- Floor and end walls of a carrier's battery and electrics hull. Datum: the underside, midway between the two cross tubes; x rearward, y right, z up.
- Cross tubes beneath at x ±380. Side walls meet it at y ±247; lid frame at z 194.
- Motors behind: front at x 446, and they need 17 forward to come out.
- Floor screws: M10 (±340, ±212); M6 (105 and 345, ±175); M8 (−140, ±90).
- Front fittings (y, z): Ø22 at (66, 132), (195, 158), (30, 167), (110, 167); Ø12 at (−64, 122), (−125, 126); M5 at (−105, 172), (−15, 172); 52 × 24 at (133, 128); 28 × 22 at (0, 114).
- Rear: Ø50 (±100, 42), for vents that stand 16 out from the wall; Ø32 (±29, 159); Ø12 (±69, 174), (195, 174), (225, 174).
- Load: 54 kg of batteries. The front meets banks and brush. IP54.
- 300 a year.

Every seam is a possible leak and costs welding time, so floor and both end walls are one sheet of 3 mm S235. It is laser cut with all its openings and bent three times, with 4 mm inside radii. Of the four walls, only the two flat sides are left to weld on.

The sheet is 494 mm wide and 872 mm long over the walls. The front lower corner is cut off by 60 × 60 mm, so the hull slides up a bank instead of digging in. The rear wall stands at x 412. That leaves 34 mm to the motors, and 17 mm when one has moved forward to come out. The vents stand 16 mm out from this wall, so a motor passes them with only 1 mm to spare.

Openings for panel fittings are 0.3 mm over their size, enough for laser scatter while the fittings' seals still cover the edge. Floor holes are normal clearance: 11, 9 and 6.6 mm.

CAD program (OpenSCAD, mm):

```openscad
// Tray. z is measured from the ground, so the brief's datum, the underside, lies at z 214; x and y are the brief's.

$fn = 96;

EPS = 0.1;
SIDES = [-1, 1];
PLATE = 6;
PANEL_PLAY = 0.3;
CLEARANCE_6 = 6.6;
CLEARANCE_8 = 9;
CLEARANCE_10 = 11;
TRACK_TOP = 355;  // inner face of the upper run
BEAM_TOP = 220;
BEAM_ROOF = BEAM_TOP - PLATE;
CROSS_X = 380;
CROSS = 40;
SPROCKET_SEAT = 72;
DRIVE_Z = TRACK_TOP - SPROCKET_SEAT;
JOINT_Y = 218;
MOTOR_FACE = -43;
JUNCTION_Z = [-52, -14];
ENTRY_Y = 90;
GLAND_H = 30;
POWER_LEAD = 16;
SIGNAL_LEAD = 8;
HULL_FRONT = -460;
HULL_REAR = 412;
HULL_HALF = 250;
HULL_TOP = 408;
HULL_CHAMFER = 60;
HULL_T = 3;
HULL_BEND = 4;
HULL_IN = HULL_HALF - HULL_T;
TRAY_BOLT_X = CROSS_X - CROSS;
TRAY_BOLT_Y = 212;
// y, z and the cut-out
GAUGE = [133, 342, 52, 24];
CHARGE = [0, 328, 28, 22];
// y, z, thread
KEY_SWITCH = [66, 346, 22];
CAN_SOCKET = [-64, 336, 12];
RESET = [-125, 340, 12];
// the two fuses are changed from outside
ISOLATOR = [195, 372, 22];
CONTROL_FUSE = [30, 381, 22];
CHARGE_FUSE = [110, 381, 22];
FUSE_Y = -60;
FUSE_Z = 386;
FUSE_SCREWS = 90;
VENT_D = 50;
VENT_Y = 100;
INLET_Z = 256;
// each power lead turns a quarter circle from its gland to its plug
GLAND_Y = JOINT_Y + MOTOR_FACE + JUNCTION_Z[0] - GLAND_H;
SOCKET_Z = DRIVE_Z + ENTRY_Y;
POWER_Y = GLAND_Y - 4 * POWER_LEAD;
SIGNAL_Y = GLAND_Y - 3 * SIGNAL_LEAD;
SIGNAL_Z = 388;
STOP_SOCKET = [225, SIGNAL_Z, 12];
COAX_SOCKET = [195, SIGNAL_Z, 12];
BATTERY_X = -140;
CLAMP_BOLTS = 180;
BASE_X = 225;
BASE_SCREWS = [240, 350];

function corners(w, h, at = [0, 0]) =
    [for (a = SIDES, b = SIDES) [at[0] + a * w / 2, at[1] + b * h / 2]];

function ends(h, at = [0, 0]) = [for (b = SIDES) [at[0], at[1] + b * h / 2]];

TRAY_BOLTS = corners(2 * TRAY_BOLT_X, 2 * TRAY_BOLT_Y);
BEND_OUT = HULL_BEND + HULL_T;
OPEN_TOP = HULL_TOP + 2 * BEND_OUT;  // the outline runs past the rim and is trimmed there
HULL_OUTLINE = [
    [HULL_FRONT, OPEN_TOP],
    [HULL_FRONT, BEAM_ROOF + HULL_CHAMFER],
    [HULL_FRONT + HULL_CHAMFER, BEAM_ROOF],
    [HULL_REAR, BEAM_ROOF],
    [HULL_REAR, OPEN_TOP]
];

POWER_SOCKETS = [for (s = SIDES) [s * POWER_Y, SOCKET_Z, 32]];
SIGNAL_SOCKETS = [for (s = SIDES) [s * SIGNAL_Y, SIGNAL_Z, 12]];
INLETS = [for (s = SIDES) [s * VENT_Y, INLET_Z, VENT_D]];
FUSE_HOLES = [for (s = SIDES) [FUSE_Y + s * FUSE_SCREWS / 2, FUSE_Z, 5.2]];

FRONT_HOLES = concat(
    [KEY_SWITCH, CAN_SOCKET, RESET, ISOLATOR, CONTROL_FUSE, CHARGE_FUSE],
    FUSE_HOLES
);
REAR_HOLES = concat([STOP_SOCKET, COAX_SOCKET], INLETS, POWER_SOCKETS, SIGNAL_SOCKETS);

// The hull outline with its corners rounded to r, about the centres of the bends.
module bent(r) {
    offset(r = r) offset(delta = -BEND_OUT) polygon(HULL_OUTLINE);
}

// The section of the sheet, bent with one inside radius.
module folded() {
    difference() {
        bent(BEND_OUT);
        bent(HULL_BEND);
        translate([HULL_FRONT - 1, HULL_TOP])
            square([HULL_REAR - HULL_FRONT + 2, 2 * BEND_OUT + 1]);
    }
}

// Round holes through an end wall whose lower x face is at x.
module wall_holes(x, holes) {
    for (p = holes)
        translate([x - EPS, p[0], p[1]])
            rotate([0, 90, 0])
                cylinder(d = p[2] + PANEL_PLAY, h = HULL_T + 2 * EPS);
}

module floor_holes(points, d) {
    for (p = points)
        translate([p[0], p[1], BEAM_ROOF - EPS])
            cylinder(d = d, h = HULL_T + 2 * EPS);
}

module tray() {
    difference() {
        rotate([90, 0, 0])
            linear_extrude(height = 2 * HULL_IN, center = true)
                folded();

        wall_holes(HULL_FRONT, FRONT_HOLES);
        wall_holes(HULL_REAR - HULL_T, REAR_HOLES);

        for (p = [GAUGE, CHARGE])
            translate([HULL_FRONT + HULL_T / 2, p[0], p[1]])
                cube([HULL_T + 2 * EPS, p[2] + PANEL_PLAY, p[3] + PANEL_PLAY], center = true);

        floor_holes(TRAY_BOLTS, CLEARANCE_10);
        floor_holes(corners(BASE_SCREWS[0], BASE_SCREWS[1], [BASE_X, 0]), CLEARANCE_6);
        floor_holes(ends(CLAMP_BOLTS, [BATTERY_X, 0]), CLEARANCE_8);
    }
}

tray();
```
